Each of 15 port joints on a gas stick has a small metal gasket, and this part holds it so that a fitter handles the two as one, then sets the gap between the two bolted faces at 0.3 mm. Measured from the port's axis, two M4 bolts pass at 10.9 to either side across the flow; the gasket is 7.7 across, with a groove 0.6 wide and 7.3 across at its root at mid-height, and sits in 7.8 counterbores in both faces. The bolts pull 7.5 kN together, of which the seal takes an estimated 5 kN and this part the rest; the next port is only 10 away along the flow, the two faces are 28.6 wide, test helium must get to the gasket by a groove 1 wide and 0.3 deep, which runs in the lower face from the block's end to the counterbore, and 15,000 are needed a year.

At 15,000 a year a flat part belongs in a progressive die, and its two 4.5 mm bolt holes serve as the pilots. The strip is 301 spring steel 0.3 thick, so the sheet itself sets the gap. At 9 wide it leaves 1 mm to the next one.

Three barbs stand on a 7.4 circle. The gasket is 7.7 across, so it has to snap past them, and its 7.3 groove then holds it without being squeezed. One barb is fixed to the side rail. The other two are the tips of curved fingers, 0.55 wide and about 6 long, which give way as the gasket goes in; hard strip lets them spring back.

The bolts leave 7.5 - 5 = 2.5 kN for the strip. On about 115 mm² of bearing face that is some 22 MPa, so it keeps its thickness. The strip is clamped all round, so test helium comes in by the groove under its side rail; the window, 7 by 15.6, stays open beyond the fingers and lets it spread round the gasket.

The model, in CadQuery:

```python
"""Retainer. Three barbs catch in the gasket's groove; two are the tips of spring fingers, and the gaps behind them pass test helium."""

import math

import cadquery as cq

WIDTH = 28.6
BOLT_Y = 10.9
BOLT_HOLE = 4.5
SEAL_D = 7.8
RETAINER_W, RETAINER_T, RETAINER_R, WINDOW, WINDOW_R = 9, 0.3, 2, (7, 15.6), 0.8
FINGER_W, FINGER_ROOT, BARB_D, BARB_CIRCLE = 0.55, 0.15, 0.7, 8.1

reach, rail = SEAL_D / 2 + 2 * FINGER_W, WINDOW[0] / 2
tip_x, tip_y = reach * math.cos(math.radians(120)), reach * math.sin(math.radians(120))

window = cq.Workplane("XY").rect(*WINDOW).extrude(RETAINER_T).edges("|Z").fillet(WINDOW_R)
disc = cq.Workplane("XY").circle(SEAL_D / 2 + FINGER_W).extrude(RETAINER_T)
seal = cq.Workplane("XY").circle(SEAL_D / 2).extrude(RETAINER_T)
gap = (
    cq.Workplane("XY")
    .polyline([(0, 0), (tip_x, tip_y), (-rail, tip_y), (-rail, -tip_y), (tip_x, -tip_y)])
    .close()
    .extrude(RETAINER_T)
)
barbs = cq.Workplane("XY").polarArray(BARB_CIRCLE / 2, 0, 360, 3).circle(BARB_D / 2).extrude(RETAINER_T)
bolts = cq.Workplane("XY").pushPoints([(0, -BOLT_Y), (0, BOLT_Y)]).circle(BOLT_HOLE / 2).extrude(RETAINER_T)

result = (
    cq.Workplane("XY")
    .rect(RETAINER_W, WIDTH)
    .extrude(RETAINER_T)
    .edges("|Z")
    .fillet(RETAINER_R)
    .cut(window)
    .union(disc)
    .edges("|Z")
    .edges(cq.selectors.BoxSelector((0, -SEAL_D / 2, 0), (RETAINER_W / 2, SEAL_D / 2, RETAINER_T)))
    .fillet(FINGER_ROOT)
    .cut(seal)
    .cut(gap)
    .union(barbs)
    .cut(bolts)
)
```
